We need a finger grip for the screw that clamps an upright support rod to a laboratory heater. Each heater has three, so 4,500 a year.

The screw is a standard M5 × 12 with a hexagon head, 8 mm across flats and 3.5 mm high. It runs in a nut fixed behind a 2 mm stainless bracket. Take the bracket's outer face as datum. The screw enters there through a 6.4 mm hole, in the middle of a flat strip 10 mm wide. Rods are 12 to 12.7 mm in diameter, and their near side lies 6.0 to 5.2 mm behind the datum. The screw must reach the thinnest rod with at least 1 mm of travel left.

Users tighten it with bare fingers to 1 N·m, and may run it right in with no rod there. The grip must never slip on the screw. Surroundings reach 70 °C. Expect spills, and wiping with water or 70% ethanol.

The grip has to pass 1 N·m from two fingers to a small steel head without slipping. I mould it in PA6 over the screw's head, which suits 4,500 a year, 70 °C and ethanol. With half of each hexagon flat bearing, the plastic sees 1,000 N·mm / (6 × 8.1 mm² × 1.15 mm) = 18 MPa, which PA6 stands.

The wings measure 29 mm from tip to tip. Fingers pressing 12 mm from the axis need 1,000 / 24 = 42 N each.

The head's underside sits 4.5 mm up, so 7.5 mm of screw stands out. A 12 mm rod is met at 6 mm, with 1.5 mm left. With no rod, a 9 mm collar lands on the bracket's 10 mm flat, round the 6.4 mm hole, and keeps the wings 1 mm clear.

Two pockets from below leave side walls of about 2 mm in the wings, where solid plastic would sink. The outside narrows upward and the pockets taper by 5°, so a plain two-part mould releases it.

The model, in CadQuery:

```python
"""Wing head."""

import math

import cadquery as cq

WING_L, WING_TOP_L, WING_W, WING_TIP_W, WING_H, WING_SHOULDER, WING_NOTCH = 29, 21, 14, 6, 13.5, 5, 3
COLLAR_D, COLLAR_H, STUD_SUNK, STUD_L = 9, 1, 4.5, 12


def mirrored(half):
    """A closed outline from its right half."""
    return half + [(-x, y) for x, y in reversed(half) if x]


def make_wing_stud():
    """Hexagon bolt, drawn with the underside of its head at z = 0, which lies STUD_SUNK up in the wing head."""
    corner = 4 / math.cos(math.radians(30))
    return (
        cq.Workplane("XY")
        .polyline(mirrored([(0, -corner), (4, -corner / 2), (4, corner / 2), (0, corner)]))
        .close()
        .extrude(3.5)
        .union(cq.Workplane("XY").circle(2.5).extrude(-STUD_L))
        .edges("<Z")
        .chamfer(0.6)
    )


def wing_section(less):
    tip = WING_TIP_W / 2 - less
    return mirrored([(tip, -WING_L / 2), (WING_W / 2 - less, 0), (tip, WING_L / 2)])


def wing_form():
    top = COLLAR_H + WING_H
    profile = (
        cq.Workplane("YZ")
        .polyline(mirrored([(WING_L / 2, 0), (WING_L / 2 - 0.3, WING_SHOULDER), (WING_TOP_L / 2, top), (0, top - WING_NOTCH)]))
        .close()
        .extrude(WING_W, both=True)
    )
    return (
        cq.Workplane("XY", origin=(0, 0, COLLAR_H))
        .polyline(wing_section(0))
        .close()
        .workplane(offset=WING_H)
        .polyline(wing_section(WING_TIP_W / 2 - 1))
        .close()
        .loft(ruled=True)
        .intersect(profile)
        .edges("not <Z")
        .fillet(0.7)
    )


def wing_pockets():
    """The wings are cored from below"""
    return (
        cq.Workplane("XY", origin=(0, 0, COLLAR_H))
        .polyline(mirrored([(3, 5.7), (1.7, 11)]))
        .close()
        .extrude(10, taper=5)
        .mirror("XZ", union=True)
    )


result = (
    wing_form()
    .union(cq.Workplane("XY").circle(COLLAR_D / 2).extrude(COLLAR_H))
    .cut(wing_pockets())
    .cut(make_wing_stud().translate((0, 0, STUD_SUNK)))
)
```
